Wanted, 300 times a year: a lid over the electrics in the left half of a robot's base. The opening is 153 mm wide and 540 long. Ledges 12 mm wide, on two separate profiles, run along both long sides, 1.5 mm below the base's top, with M3 threads 6 mm in from each long side and, from mid-length, at ±82.5 and ±247.5 mm. A table slides 24 mm above the base's top, its carriage passes only 6 mm above it over the inner 12 mm of the opening, cold burrs fall on the lid, and someone may lean a hand on it with 100 N. An M4 earth screw must pass 73 mm from the inner long side and 230 mm behind mid-length.

A hand load between the ledges decides the thickness. The free span is 153 - 24 = 129 mm. With 100 N at its middle and a strip as wide as the span carrying it, the stress is (100 x 129 / 4) / (129 x 1.5² / 6) = 67 MPa. At the short ends, which rest on no ledge, only half that strip carries the hand, and the stress doubles to 133 MPa. That is still under the yield of 5052-H32, at least 160 MPa, so 1.5 mm is enough, and it also lies flush with the base's top.

The part stays a flat laser-cut blank, 152.4 x 539.4 mm, which leaves 0.3 mm on every side for the frame's tolerance. Eight holes of 3.6 mm give the M3 screws a little extra play, because they have to find threads in two separate profiles.

Anodising keeps the surface easy to wipe but insulates it. The lid therefore gets its own 4.5 mm hole for the earth screw. The screw must clamp a toothed wire tag against the underside, because only the teeth bite through the anodising to bare metal.

The part in build123d (millimetres):

```python
"""Left deck; z = 0 on its underside. x = 0 is the base's middle, 62 from the opening's inner long side; y = 0 lies 130 behind mid-length."""

import math
from build123d import *

BASE_W = 490
BASE_FRONT, BASE_REAR = -400, 140
BASE_MID = (BASE_FRONT + BASE_REAR) / 2
SIDE_W = 30
LEDGE = 12
LEDGE_X = BASE_W / 2 - SIDE_W - LEDGE / 2
LEDGE_YS = [BASE_MID + k * 165 for k in (-1.5, -0.5, 0.5, 1.5)]
DECK_T = 1.5
DECK_EARTH = (135, 100)
BED_W = 124
CLEAR = {3: 3.4, 4: 4.5, 5: 5.5, 6: 6.6, 8: 9}
CUT = Mode.SUBTRACT
WAYS = {"+X": (1, 0, 0), "-X": (-1, 0, 0), "+Y": (0, 1, 0), "-Y": (0, -1, 0), "+Z": (0, 0, 1), "-Z": (0, 0, -1)}
IN_FACE = (Align.CENTER, Align.CENTER, Align.MAX)


def on(way, level, spots=((0, 0),)):
    """Places on the face that looks toward way; a spot gives the other two coordinates in the order x, y, z."""
    k = "XYZ".index(way[1])
    return [Location(Plane((*s[:k], level, *s[k:]), x_dir=(1, 0, 0) if k else (0, 1, 0), z_dir=WAYS[way])) for s in spots]


def outline(points, radius=0):
    """A face through corners (u, v), or (u, v, radius) where one is rounded otherwise than the rest."""
    edges, ends = [], []
    for before, corner, after in zip(points[-1:] + points[:-1], points, points[1:] + points[:1]):
        p, r = Vector(corner[:2]), corner[2] if len(corner) > 2 else radius
        a, b = (Vector(before[:2]) - p).normalized(), (Vector(after[:2]) - p).normalized()
        half = math.radians(a.get_angle(b)) / 2
        ends.append((p + a * (r / math.tan(half)), p + b * (r / math.tan(half))))
        if r:
            edges.append(Edge.make_three_point_arc(ends[-1][0], p + (a + b).normalized() * (r / math.sin(half) - r), ends[-1][1]))
    edges += [Edge.make_line(p[1], q[0]) for p, q in zip(ends, ends[1:] + ends[:1]) if (p[1] - q[0]).length > 1e-6]
    face = Face(Wire.combine(edges)[0])
    return face if face.normal_at().Z > 0 else -face


def oblong(u0, u1, v0, v1, radius=0):
    return outline([(u0, v0), (u1, v0), (u1, v1), (u0, v1)], radius)


def prism(face, axis, start, end, mode=Mode.ADD):
    """Extrudes a sketch along X, Y or Z; it is drawn in the other two coordinates."""
    plane = {"X": Plane.YZ.offset(start), "Y": Plane.XZ.offset(-start), "Z": Plane.XY.offset(start)}[axis]
    extrude(plane * face, end - start, dir=WAYS["+" + axis], mode=mode)


def drill(places, d, depth):
    """Plain, reamed or tapped holes; threads stand at their major diameter."""
    with Locations(*places):
        Cylinder(d / 2, depth, align=IN_FACE, mode=CUT)


def flat_piece(face, t, *holes):
    """A laser-cut blank on z = 0; holes: (diameter, spots)."""
    with BuildPart() as part:
        prism(face, "Z", 0, t)
        for d, spots in holes:
            drill(on("+Z", t, spots), d, t)
    return part.part


DECK_IN, DECK_OUT = BED_W / 2 + 0.3, BASE_W / 2 - SIDE_W - 0.3
DECK_SCREWS = [(x, y) for x in (BED_W / 2 + LEDGE / 2, LEDGE_X) for y in LEDGE_YS]


def deck(side, *holes):
    mirrored = lambda spots: [(side * x, y) for x, y in spots]
    face = oblong(side * DECK_IN, side * DECK_OUT, BASE_FRONT + 0.3, BASE_REAR - 0.3, 1)
    return flat_piece(face, DECK_T, (CLEAR[3] + 0.2, mirrored(DECK_SCREWS)), (CLEAR[4], mirrored([DECK_EARTH])), *holes)


result = deck(-1)
```
